This part connects one core of a mains cord to a flat pin that is plugged in and pulled out by hand. Sizes run from the plug's face and the pin's axis.

- Pin: 2 mm thick, 4 mm high, tapered tip; it ends 12.5 or 15.5 mm behind the face and may stray 0.2 mm sideways.
- Pocket: 4.1 mm wide, from 4.25 mm below the axis to 2.6 mm above; lower corners rounded to 2 mm, upper to 1.3 mm. Floor at 5 mm, rear stop at 16.1 mm.
- Behind the stop, only the space more than 1.7 mm below the axis is free, as far as 20.5 mm.
- Core: 0.5 mm² stranded copper, leaving 3.5 mm below the axis.
- 6 A continuous, up to 70 °C.
- Pulling the pin out takes 3.4 to 16 N, at a friction of 0.17 to 0.45.
- 1,500,000 a year.

The pull-out force sets the spring. I fold 0.35 mm hard-rolled brass C260 into a clip with two leaves 1.6 mm apart, so the pin moves each by 0.2 mm. With leaves 9.6 mm wide and 5.7 mm long, each presses with 3 x 110,000 x 0.0343 x 0.2 / 5.7³ = 12.2 N. Two leaves give 4 N oiled and 11 N dry. Bending stress is about 355 MPa, against a yield near 430.

A flare ahead of each leaf catches a pin that strays. The toe stands 0.1 mm off the pocket's floor and the leaves 0.1 mm off the rear stop, so the clip is trapped both ways.

Below the stop a neck leads to the crimp, which closes to 2 x 1.15 mm round the copper. Both keep 1.6 mm² of brass, worth 0.45 mm² of copper, nearly the conductor's own section.

At this number the part comes from a progressive die, is tinned on the reel and then crimped.

The part in FreeCAD (millimetres):

```python
"""Contact."""

import math

import FreeCAD as App
import Part
from FreeCAD import Vector

WIRE_W = 1.15
WIRE_H = 0.4
SLOT_H = 4.4
HOUSING_END = 22
POCKET_Y = 5
POCKET_W = 4.1
PLUG_L = 5.9
STRIP, BEND_R = 0.35, 0.5
KEEL_W, KEEL_Z, SLANT_L, SLANT_ANGLE = 1.7, -3.95, 2.4, 17
LEAF_L, LEAF_ANGLE, BRIM_L, BRIM_ANGLE = 3.3, 10.4, 0.6, 20
FLARE_AT, FLARE_W, FLARE_ROOT, FLARE_L, FLARE_ANGLE = 1.7, 1.2, 0.2, 0.9, 20  # lead-in ahead of each leaf
END_PLAY, CLIP_Y, TOE_R = 0.1, 6.4, 1.2  # the keel's toe stops on the pocket's floor, the leaves on the rear stop
NECK_TOP, NECK_R = -2.3, 0.9
CRIMP_END, CRIMP_L, CRIMP_W, CRIMP_H, CRIMP_R, WIRE_DROP = 20.4, 2.6, 2, 1.15, 0.5, 3.5  # the crimp as closed, which makes its wings and the copper 14% smaller in section
TOE_Y, CLIP_END, CRIMP_Y = POCKET_Y + END_PLAY, HOUSING_END - PLUG_L - END_PLAY, CRIMP_END - CRIMP_L


def across(y):
    """The plane across an end at y: sketch x is x, sketch y is z, and it faces the front."""
    return App.Placement(Vector(0, y, 0), App.Rotation(Vector(1, 0, 0), 90))


def fold():
    """The corners of the contact's right half: heel, belly, pinch and brim."""
    corners = [Vector(KEEL_W / 2, KEEL_Z, 0)]
    for length, lean in ((SLANT_L, SLANT_ANGLE), (LEAF_L, -LEAF_ANGLE), (BRIM_L, BRIM_ANGLE)):
        lean = math.radians(lean)
        corners.append(corners[-1] + Vector(length * math.sin(lean), length * math.cos(lean), 0))
    return corners


def strip(plane, points, radius=BEND_R, level=False):
    """The edge of the strip, bent at these points, its ends cut square or level with the sketch's x."""
    half = STRIP / 2
    runs = [(b - a).normalize() for a, b in zip(points, points[1:])]
    normals = [Vector(-run.y, run.x, 0) for run in runs]
    first, last = [Vector(1 / n.x, 0, 0) if level else n for n in (normals[0], normals[-1])]

    # each corner of the outline with its radius, out along the left side and back along the right
    left, right = [(points[0] + first * half, 0)], [(points[0] - first * half, 0)]
    for i, point in enumerate(points[1:-1]):
        miter = (normals[i] + normals[i + 1]) * (half / (1 + normals[i].dot(normals[i + 1])))
        turns_left = runs[i].cross(runs[i + 1]).z > 0
        left.append((point + miter, radius if turns_left else radius + STRIP))
        right.append((point - miter, radius + STRIP if turns_left else radius))
    left.append((points[-1] + last * half, 0))
    right.append((points[-1] - last * half, 0))
    outline = left + right[::-1]

    start = plane.multVec(outline[0][0])
    edges, at = [], start
    for (before, _), (corner, r), (after, _) in zip(outline, outline[1:], outline[2:] + outline[:1]):
        if r == 0:
            end = plane.multVec(corner)
            edges.append(Part.LineSegment(at, end).toShape())
            at = end
            continue
        u, v = (corner - before).normalize(), (after - corner).normalize()
        turn = u.getAngle(v) / 2
        begin = plane.multVec(corner - u * (r * math.tan(turn)))
        end = plane.multVec(corner + v * (r * math.tan(turn)))
        middle = plane.multVec(corner + (v - u).normalize() * (r / math.cos(turn) - r))
        edges.append(Part.LineSegment(at, begin).toShape())
        edges.append(Part.Arc(begin, middle, end).toShape())
        at = end
    edges.append(Part.LineSegment(at, start).toShape())
    return Part.Wire(edges)


def trough(y, corners, top=None, radius=BEND_R):
    """The contact's section at y through these corners and their mirror images, or only their first leg up to top."""
    if top is not None:
        heel, belly = corners[:2]
        corners = [heel, heel + (belly - heel) * ((top - heel.y) / (belly.y - heel.y))]
    return strip(across(y), [Vector(-c.x, c.y, 0) for c in corners[::-1]] + corners, radius, level=top is not None)


def clearance(start, end, rounded_y, radius):
    """The space above the neck's top from start to end, its bottom edge at rounded_y rounded."""
    box = Part.makeBox(2 * POCKET_W, end - start, 2 * SLOT_H, Vector(-POCKET_W, start, NECK_TOP))
    middle = Vector(0, rounded_y, NECK_TOP)
    return box.makeFillet(radius, [e for e in box.Edges if (e.CenterOfMass - middle).Length < 1e-4])


corners = fold()
belly, pinch = [Vector(c.x, CLIP_Y, c.y) for c in corners[1:3]]
up = (pinch - belly).normalize()
root = Vector(-FLARE_ROOT, 0, 0)
closed = [Vector((CRIMP_W - STRIP) / 2, (STRIP - CRIMP_H) / 2 - WIRE_DROP, 0), Vector((CRIMP_W - STRIP) / 2, 0, 0)]
neck = CLIP_END + NECK_R

# keel and leaves
contact = Part.Face(trough(TOE_Y, corners)).extrude(Vector(0, neck - TOE_Y, 0))

# what is cut away over the toe and the neck
over_toe = clearance(0, CLIP_Y, CLIP_Y, TOE_R)
over_neck = clearance(CLIP_END, CRIMP_Y, CLIP_END, NECK_R)
contact = contact.cut(over_toe).cut(over_neck)

# flares
flare_angle = math.radians(FLARE_ANGLE)
tip = root - Vector(FLARE_L * math.cos(flare_angle), FLARE_L * math.sin(flare_angle), 0)
along = Vector(0, 1, 0)
flare_plane = App.Placement(belly + up * FLARE_AT, App.Rotation(along, up.cross(along), up, "ZXY"))
flare = Part.Face(strip(flare_plane, [Vector(0, 0, 0), root, tip])).extrude(up * FLARE_W)
contact = contact.fuse(flare).fuse(flare.mirror(Vector(0, 0, 0), Vector(1, 0, 0)))

# neck, drawn in toward the crimp
sections = [trough(neck, corners, NECK_TOP), trough(CRIMP_Y, closed, NECK_TOP, CRIMP_R - STRIP)]
contact = contact.fuse(Part.makeLoft(sections, True, True))

# wings, closed on the conductor without their seam
wings = Part.makeBox(CRIMP_W, CRIMP_L, CRIMP_H, Vector(-CRIMP_W / 2, CRIMP_Y, -WIRE_DROP - CRIMP_H / 2))
wings = wings.makeFillet(CRIMP_R, [e for e in wings.Edges if abs(e.tangentAt(e.FirstParameter).y) > 0.9])
flat, bottom, top = (WIRE_W - WIRE_H) / 2, -WIRE_DROP - WIRE_H / 2, -WIRE_DROP + WIRE_H / 2
a, b = Vector(-flat, CRIMP_Y, bottom), Vector(flat, CRIMP_Y, bottom)
c, d = Vector(flat, CRIMP_Y, top), Vector(-flat, CRIMP_Y, top)
slot = Part.Wire([
    Part.LineSegment(a, b).toShape(),
    Part.Arc(b, Vector(WIRE_W / 2, CRIMP_Y, -WIRE_DROP), c).toShape(),
    Part.LineSegment(c, d).toShape(),
    Part.Arc(d, Vector(-WIRE_W / 2, CRIMP_Y, -WIRE_DROP), a).toShape(),
])
conductor = Part.Face(slot).extrude(Vector(0, CRIMP_L, 0))
contact = contact.fuse(wings.cut(conductor)).removeSplitter()

result = contact
Part.show(result)
```
